A servo motor swings a robot arm through a gear of 108 teeth, module 2.5, whose axis is 165 mm from the motor's; a 45:1 reducer follows. Design the gear on the motor's shaft. The shaft is 35 mm thick and ends 55 mm from the motor flange, with a 10 × 8 × 28 mm key between 24 and 52 mm. The large gear's teeth lie between 34 and 58 mm from the same flange. Torque is 24 Nm continuously and 64 Nm at peak, in both directions, at up to 3,400 rpm in oil. The motor's bearings mustn't feel any fitting force. One robot takes one gear, 300 a year.

The centre distance fixes the tooth count: 2 × 165 / 2.5 − 108 = 24 teeth. The pinion runs from 24 to 55 mm along the shaft, so it covers the key, ends flush with the shaft and meshes over 21 mm.

At peak, 64 Nm on a 30 mm radius is 2.1 kN. By the Lewis formula the tooth root sees about 120 MPa, which is light for case-hardened 16MnCr5. The hard case is there for wear. The blank is turned, broached and hobbed, then hardened and ground in the bore.

The bore is 0.02 mm under the shaft. Warmed to 150 °C it opens by about 0.05 mm, slides on by hand and shrinks tight. From the keyway's corner to the tooth root 5.5 mm of steel remains, over two modules.

The teeth are cut 0.12 mm thin for running clearance. The reducer behind them divides that play by 45, so the arm hardly shows it.

The part in build123d (millimetres):

```python
"""Swing pinion."""

import math
from typing import NamedTuple
from build123d import *

PITCH = {3: 0.5, 4: 0.7, 5: 0.8, 6: 1, 8: 1.25, 10: 1.5, 12: 1.75, 16: 2, 20: 2.5, 24: 3}
CLEARANCE = {3: 3.4, 4: 4.5, 5: 5.5, 6: 6.6, 8: 9, 10: 11, 12: 13.5, 16: 17.5, 24: 26}
PRESS = 0.02  # off the diameter of the bore, for its grip on the shaft
BACKLASH = 0.12  # off the teeth of a gear that has a reducer behind it


def polar(radius, angle, centre=(0, 0)):
    return centre[0] + radius * math.cos(math.radians(angle)), centre[1] + radius * math.sin(math.radians(angle))


def ring(diameter, count, start=None):
    """Points on a pitch circle; they straddle the x axis unless start is given."""
    return tuple(polar(diameter / 2, (180 / count if start is None else start) + 360 * k / count) for k in range(count))


class Holes(NamedTuple):
    """Holes below plane; kind is through, blind, reamed, dowel (blind and reamed) or counterbore."""
    plane: Plane
    points: tuple
    d: float
    depth: float
    kind: str = "through"


class Taps(NamedTuple):
    """Tapped holes below plane, drilled three pitches deeper than the thread."""
    plane: Plane
    points: tuple
    m: float
    depth: float
    fine: float = 0

    @property
    def pitch(self):
        return self.fine or PITCH[self.m]


class Keyseat(NamedTuple):
    """Seat of a DIN 6885 key on the +x side of a shaft along z."""
    shaft: float
    z: float
    width: float
    height: float
    length: float
    depth: float

    @property
    def hub(self):
        """How far the keyway in the hub reaches from the axis."""
        return self.shaft / 2 - self.depth + self.height + 0.3


class Bolts(NamedTuple):
    """A screwed joint: plane is the tapped face and looks toward the heads, grip is what they clamp under their washers."""
    plane: Plane
    points: tuple
    m: int
    grip: float
    length: int
    kind: str = "ISO4762"
    washer: float = 0

    def tapped(self, depth=None):
        return Taps(self.plane, self.points, self.m, depth or self.length - self.grip - self.washer + 2 * PITCH[self.m])

    def clear(self, plane=None, sunk=0):
        return Holes((plane or self.plane).offset(self.grip + sunk), self.points, CLEARANCE[self.m], self.grip + sunk)


class Gear(NamedTuple):
    module: float
    teeth: int
    z0: float
    z1: float
    shift: float = 0
    backlash: float = BACKLASH

    @property
    def radius(self):
        return self.module * self.teeth / 2

    @property
    def tip(self):
        return self.radius + self.module * (1 + self.shift)


class Motor(NamedTuple):
    """A servo motor: the flange lies on z = 0 and the shaft points up. brake and cap are (diameter, length);
    core is the diameters of the stator pack and of the rotor; seal is the outside diameter of the shaft's lip seal."""
    name: str
    side: float
    length: float
    flange: float
    spigot: float
    circle: float
    m: int
    reach: float
    key: Keyseat
    brake: tuple
    cap: tuple
    core: tuple
    seal: float

    @property
    def overall(self):
        return self.length + self.brake[1] + self.cap[1]

    def bolts(self, plane, length):
        return Bolts(plane, ring(self.circle, 4), self.m, self.flange, length)


MAIN_MOTOR = Motor("AC servo motor 400 V 5 kW 24 Nm, 3700 rpm at most, with oil seal, resolver and 24 V spring brake",
                   176, 150, 16, 114.3, 200, 12, 55, Keyseat(35, 38, 10, 8, 28, 5), (156, 55), (124, 45), (141, 81), 47)
SWING_PINION = Gear(2.5, 24, 24, 55)
SWING_PINION_BLANK = [(18, 24), (SWING_PINION.tip, 24), (SWING_PINION.tip, 55), (18, 55), (17.5 - PRESS / 2, 54.5), (17.5 - PRESS / 2, 24.5)]


def outline(points):
    """A face through points (x, y) or (x, y, corner radius), looking up."""
    if sum(a[0] * b[1] - b[0] * a[1] for a, b in zip(points, [*points[1:], points[0]])) < 0:
        points = points[::-1]
    face = Face(Wire.make_polygon([p[:2] for p in points]))
    for x, y, radius in (p for p in points if len(p) == 3):
        face = face.fillet_2d(radius, [face.vertices().sort_by_distance((x, y, 0))[0]])
    return face


def oblong(x0, x1, y0, y1, radius=0):
    return outline([(x, y, radius)[:3 if radius else 2] for x, y in ((x0, y0), (x1, y0), (x1, y1), (x0, y1))])


def pad(face, z0, z1, plane=Plane.XY, taper=0, mode=Mode.ADD):
    """Extrudes face from z0 to z1 along the plane's normal."""
    start = plane.offset(z0) * face
    return extrude(start if z1 > z0 else -start, abs(z1 - z0), taper=taper, mode=mode)


def spun(profile, plane=Plane.XY, mode=Mode.ADD):
    """Revolves a profile of (radius, z) about the plane's normal."""
    return revolve(Plane(plane.origin, plane.x_dir, -plane.y_dir) * outline(profile), Axis(plane.origin, plane.z_dir), mode=mode)


def keyway(key, z0, z1):
    pad(oblong(0, key.hub, -key.width / 2, key.width / 2), z0, z1, mode=Mode.SUBTRACT)


def half_tooth(module, teeth, shift, radius, backlash=BACKLASH):
    """Half the angle of a 20 degree involute tooth at a radius."""
    pressure, pitch = math.radians(20), module * teeth / 2
    roll = math.acos(min(1, pitch * math.cos(pressure) / radius))
    thick = module * (math.pi / 2 + 2 * shift * math.tan(pressure)) - backlash
    return math.degrees(thick / (2 * pitch) + math.tan(pressure) - pressure - math.tan(roll) + roll)


def toothed(blank, gear):
    """A turned blank with the teeth of gear in its rim; a gap lies on +x."""
    root, foot, step = gear.tip - 2.25 * gear.module, gear.tip - 1.9 * gear.module, 360 / gear.teeth
    gap = lambda r: step / 2 - half_tooth(gear.module, gear.teeth, gear.shift, r, gear.backlash)
    rising = [(root, 0.6 * gap(foot)), *[(r, gap(r)) for r in (foot + share * (gear.tip - foot) for share in (0, 0.2, 0.4, 0.7, 1))]]
    tooth = [*rising, *[(r, step - angle) for r, angle in rising[::-1]], (root, step + rising[0][1])]
    edges = []
    for k in range(gear.teeth):
        p = [polar(r, k * step + angle) for r, angle in tooth]
        flanks = [p[1:4], p[3:6], p[6:9], p[8:11]] if gear.teeth < 30 else [p[1:6:2], p[6:11:2]]
        edges += [*[Edge.make_three_point_arc(*flank) for flank in flanks], *[Edge.make_line(*p[i:i + 2]) for i in (0, 5, 10, 11)]]
    web = root - 0.5
    spun([(web if r == gear.tip else r, z) for r, z in blank])
    pad(Face(Wire(edges), [Wire.make_circle(web)]), gear.z0, gear.z1)


with BuildPart() as pinion:
    toothed(SWING_PINION_BLANK, SWING_PINION)
    keyway(MAIN_MOTOR.key, SWING_PINION.z0, SWING_PINION.z1)

result = pinion.part
```
